Needed at 2,000 a year, four to a craft, this post holds a quadcopter's top plate 29 mm above its bottom plate. An M3 screw enters 7 mm from below and another up to 5.5 mm from above, both on the post's axis; at the nose a slit plastic sleeve of 5.9 mm bore must slide on and then grip, and at the waist an arm is pulled out with its flank 3.6 mm from that axis. The top plate brings at most 34 N in flight, shared by six posts, and side knocks come in crashes.

The arm's flank leaves room for a radius under 3.6 mm, and the sleeve wants a post slightly over 5.9 mm. A 6 mm diameter suits both: it clears the arm by 0.6 mm and stretches the sleeve by 0.1 mm. A knurl gives the sleeve more to hold.

7075-T6 bar is turned, knurled, tapped and anodised. Even if one post took the whole 34 N, its threaded section of 21 mm² would see 1.6 MPa, so crashes matter more than flight. The strong alloy is there for the 1.5 mm wall round the threads.

A 2.5 mm hole runs right through and serves as the tapping hole for both ends. Each thread is 8 mm deep, so the 7 mm screw can't bottom before it clamps. Both ends have 0.3 mm chamfers, which also help the sleeve on.

The part in build123d (millimetres):

```python
"""Long standoff."""

from build123d import *

LONG_POST = 29
POST_D = 6
M3_CORE = 2.5
POST_THREAD = 8
UP = (Align.CENTER, Align.CENTER, Align.MIN)
length = LONG_POST

with BuildPart() as post:
    Cylinder(POST_D / 2, length, align=UP)
    chamfer(post.edges().filter_by(GeomType.CIRCLE), 0.3)
    Cylinder(M3_CORE / 2, length, align=UP, mode=Mode.SUBTRACT)
    with Locations((0, 0, 0), (0, 0, length - POST_THREAD)):
        Cylinder(1.5, POST_THREAD, align=UP, mode=Mode.SUBTRACT)

result = post.part
```
